A servo motor's rotor is a 148 mm long stack of steel sheets with magnets in it. One plate at each end must clamp the stack, keep the magnets in, and let the rotor be balanced.

- Shaft seat Ø48, which is the datum; the plates are bonded there.
- Rotor outside Ø105.5, turning in a Ø107 bore at 3000 rpm.
- Eight M6 rods, 160 mm under the head, pass the stack on Ø80, 45° apart. Their ends may not stand out of the far plate.
- Each rod pulls about 4 kN.
- The plates may not short-circuit the magnets' field.
- Balance must be corrected to 45 g mm at each end, without drilling into the sheets.
- 8,000 plates a year, with one design for both ends.

A plain steel plate would lead the magnets' field round the end of the rotor, so I take non-magnetic stainless 304. The blank is flat and is laser-cut. The 48 mm seat is then bored, and the other holes are drilled or tapped.

Thickness follows from the rods: (160 − 148) / 2 = 6 mm, which brings each rod's end flush and gives it one diameter of thread. Four holes are clear at 6.6 mm and four are tapped, in turn round the Ø80 circle. Half the rods enter from each end, so both plates are alike and need no nuts.

For balancing there are eight more M6 threads on Ø86, between the rods. A short set screw there weighs about 0.7 g, which at 43 mm radius corrects about 30 g mm. It is 5 mm long, to stay clear of the magnet behind it, so it is tightened against nothing and must be held by thread lock. Nothing has to be drilled away. The outside is Ø100, 2.75 mm inside the rotor's own surface, so the plate can't touch the stator.

The model, in build123d:

```python
"""Rotor end plate. Non-magnetic. The rods enter from either end in turn, so both plates are alike. Eight more threads take the balancing screws."""

import math
from build123d import *

LEAD_IN = 0.5
CLEARANCE = {3: 3.4, 4: 4.5, 5: 5.5, 6: 6.6, 8: 9}
POLES = 8
ROTOR_SEAT_D = 48
ROD_PCD = 80
END_PLATE_D, END_PLATE_T, BALANCE_PCD = 100, 6, 86
UP = (Align.CENTER, Align.CENTER, Align.MIN)


def polar(radius, degrees):
    return radius * math.cos(math.radians(degrees)), radius * math.sin(math.radians(degrees))


def bolt_circle(diameter, count, start=0):
    return [polar(diameter / 2, start + 360 * k / count) for k in range(count)]


ROD_CLEAR = bolt_circle(ROD_PCD, POLES // 2, 180 / POLES)
ROD_TAPPED = bolt_circle(ROD_PCD, POLES // 2, -180 / POLES)
BALANCE_HOLES = bolt_circle(BALANCE_PCD, POLES)

with BuildPart() as plate:
    Cylinder(END_PLATE_D / 2, END_PLATE_T, align=UP)
    with Locations((0, 0, END_PLATE_T)):
        CounterSinkHole(ROTOR_SEAT_D / 2, ROTOR_SEAT_D / 2 + LEAD_IN, END_PLATE_T, 90)
        with Locations(*ROD_CLEAR):
            Hole(CLEARANCE[6] / 2)
        with Locations(*ROD_TAPPED, *BALANCE_HOLES):
            Hole(6 / 2)

result = plate.part
```
